Under the front of a small tracked rover, one piece spaces the two side plates and keeps them from sliding forward off the deck. Measures in mm: x from the centre line, y rearward from the front standoffs, z up from the deck's top face.

- The deck is 3 thick, underside at z = -3. It has a slot 10.3 × 3.3, long side across, centred on y = -5.4.
- The side plates' inner faces are at x = ±26 and their outer faces at ±29. Each has a notch 3.3 wide, centred on y = -5.4, open at the bottom and closed at z = -6.35. A sprung barb in the notch catches at z = -15.3.
- Worst load: the loaded rover hangs by its nose, 3.3 N.
- It goes in after the side plates, from below, without tools.
- Motor leads begin at y = 0. Stay above z = -22 for floor clearance.
- 2,000 are needed a year.

Slot and notches are all 3.3 mm wide and lie in one plane, so a single flat piece of 3 mm sheet fills them. I laser-cut it from polycarbonate, as it must survive knocks at the front.

A tab 10 mm wide rises 1.5 mm into the deck's slot and fixes the plate fore and aft. On each side an ear 8.5 mm tall reaches to x = 29, through the full thickness of the side plate. The 3.3 N load then passes from the ears to the tab across the sheet, and bends the plate: 1.65 N at each ear, 27.5 mm from the middle, makes 45 N mm. The section there, 9.4 mm tall and 3 mm thick, has a modulus of 14.1 mm³, so the stress is 3.2 MPa; polycarbonate yields at about 60 MPa.

The ears span z = -6.5 to -15. That leaves 0.15 mm above and 0.3 mm over the barb, so the barb can snap back under the ear despite cutting scatter.

The body is 51.7 mm wide, 0.15 mm short of each side plate. Its lower edge is an arch, from z = -16.6 at the sides up to -12.4 in the middle, well above the floor limit.

CAD program (CadQuery, mm):

```python
"""Cross plate, drawn flat: y here is the brief's z, and z here runs forward from the plate's rear face, at the brief's y = -3.9."""

import cadquery as cq

SHEET = 3
SLOT_PLAY = 0.3  # the sheet's thickness varies by up to 8%
DECK_HALF = 26  # between the side plates
CROSS_END, CROSS_CROWN = -16.6, -12.4
CROSS_TAB_W, CROSS_TAB_H = 10, 1.5
CROSS_EAR_TOP, CROSS_EAR_BOTTOM = -6.5, -15


def mirrored(points):
    """Completes the half of an outline at +x."""
    return [*points, *((-x, y) for x, y in reversed(points))]


half, ear_out = DECK_HALF - SLOT_PLAY / 2, DECK_HALF + SHEET
end = [(half, CROSS_END), (half, CROSS_EAR_BOTTOM), (ear_out, CROSS_EAR_BOTTOM), (ear_out, CROSS_EAR_TOP), (half, CROSS_EAR_TOP)]
end += [(half, -SHEET), (CROSS_TAB_W / 2, -SHEET), (CROSS_TAB_W / 2, CROSS_TAB_H - SHEET)]

result = (
    cq.Workplane("XY")
    .polyline(mirrored(end))
    .threePointArc((0, CROSS_CROWN), (half, CROSS_END))
    .close()
    .extrude(SHEET)
)
```
